A plastic shell on a robot's right forearm overhangs the metal fork below. Design the plate that closes it from behind, between shell and fork.

In mm, x runs from the elbow along the forearm, z is up.
- The shell's edge runs from x 176 to 480. Its z limits are −38/23 at x 198, −60/62 at 260, −60/64 at 300, −61/62 at 352, −51/54 at 398 and −45/46 at 435. Stay inside it.
- Shell screws, M3: x 258, 300, 342 at z −47. Shell pegs, 4 mm: (246, 42), (362, 40).
- Spare M3 threads in the fork: (321, −45), (314, 42).
- Screw heads of 8.5 mm stand up at x 229, z −18, −3, 12.
- The fork's face, on which the plate lies, begins at x 238 and ends in a 39.6 mm radius about (435, 0).
- Leave open: a 78 mm reducer flange at (435, 0), and everything within z ±37 from x 254 to 304, and within ±34 on to 395.

No load but the shell's clamping. 150 a year.

The plate only closes a gap. On the fork it is clamped between two stiffer parts; the 61 mm that stand out beyond the fork toward the elbow are not, but they carry only their own weight and sag well under 0.1 mm. So thin flat sheet will do: 0.91 mm of 5052, laser cut and painted.

Its outline follows the shell's edge in smooth arcs, from x 177 to 479. One long window frees the belt drive and the posts, then widens to a 39.5 mm radius round the reducer, 0.5 mm clear of the flange. At the wrist end this leaves a strip 4.5 mm wide. It lies outside the fork's rounded end, so nothing clamps it there, but it carries only its own weight, about 1.5 g, and for that it is wide enough.

The shell's three screws pass through 3.4 mm holes and its pegs through 4.3 mm holes. Two more 3.4 mm holes use the spare threads, so the plate stays put when the shell comes off. Three 9.5 mm holes let the screw heads stand through.

The part in CadQuery (millimetres):

```python
"""Forearm backing, drawn flat: x runs along the forearm, y is the brief's z, and z = 0 is the face on the fork."""

import math
import cadquery as cq

FOREARM = 435
BACKING_T = 0.91
NECK_TOP = 48
NECK_BOTTOM = -54
CLEARANCE = {3: 3.4, 4: 4.5, 5: 5.5, 6: 6.6, 8: 9}
HEAD = {3: 5.5, 4: 7, 5: 8.5, 6: 10, 8: 13}
NECK_MID = (NECK_TOP + NECK_BOTTOM) / 2
CROSS_SCREWS = [(229, NECK_MID + z) for z in (-15, 0, 15)]
FORE_SHELL_SCREWS, FORE_SHELL_PEGS = [(x, -47) for x in (258, 300, 342)], [(246, 42), (362, 40)]
FORE_BACKING = [(205, -8, 28), (239, -27, 32), (364, -17, 43), (417, -126, -78), (435, 0, 44), (364, -23, 82), (310, 31, 32), (256, 21, 39)]
FORE_BACKING_WINDOW = [(255, -30.5, 8), (416, -40.5, -5), (FOREARM, 0, 39.5), (416, 40.5, -5), (255, 30.5, 8)]
FORE_BACKING_SCREWS = [(321, -45), (314, 42)]


def band_arcs(circles):
    """The arcs (start, middle, end) of a band round the circles; a negative radius is a hollow corner."""
    normals = []
    for (u0, v0, r0), (u1, v1, r1) in zip(circles, circles[1:] + circles[:1]):
        normals.append(math.atan2(v1 - v0, u1 - u0) - math.acos((r0 - r1) / math.hypot(u1 - u0, v1 - v0)))
    arcs = []
    for k, (u, v, r) in enumerate(circles):
        sweep = math.copysign((normals[k] - normals[k - 1]) * math.copysign(1, r) % (2 * math.pi), r)
        arcs.append([(u + r * math.cos(normals[k - 1] + sweep * t), v + r * math.sin(normals[k - 1] + sweep * t)) for t in (0, 0.5, 1)])
    return arcs


def outline(circles):
    """The closed outline of that band."""
    arcs = band_arcs(circles)
    start, middle, end = arcs[0]
    line = cq.Workplane("XY").moveTo(*start).threePointArc(middle, end)
    for start, middle, end in arcs[1:]:
        line = line.lineTo(*start).threePointArc(middle, end)
    return line.close()


PEG = 4

result = (
    outline(FORE_BACKING)
    .extrude(BACKING_T)
    .cut(outline(FORE_BACKING_WINDOW).extrude(BACKING_T))
    .pushPoints(FORE_SHELL_SCREWS + FORE_BACKING_SCREWS)
    .circle(CLEARANCE[3] / 2)
    .cutBlind(BACKING_T)
    .pushPoints(FORE_SHELL_PEGS)
    .circle((PEG + 0.3) / 2)
    .cutBlind(BACKING_T)
    .pushPoints(CROSS_SCREWS)
    .circle((HEAD[5] + 1) / 2)
    .cutBlind(BACKING_T)
)
```
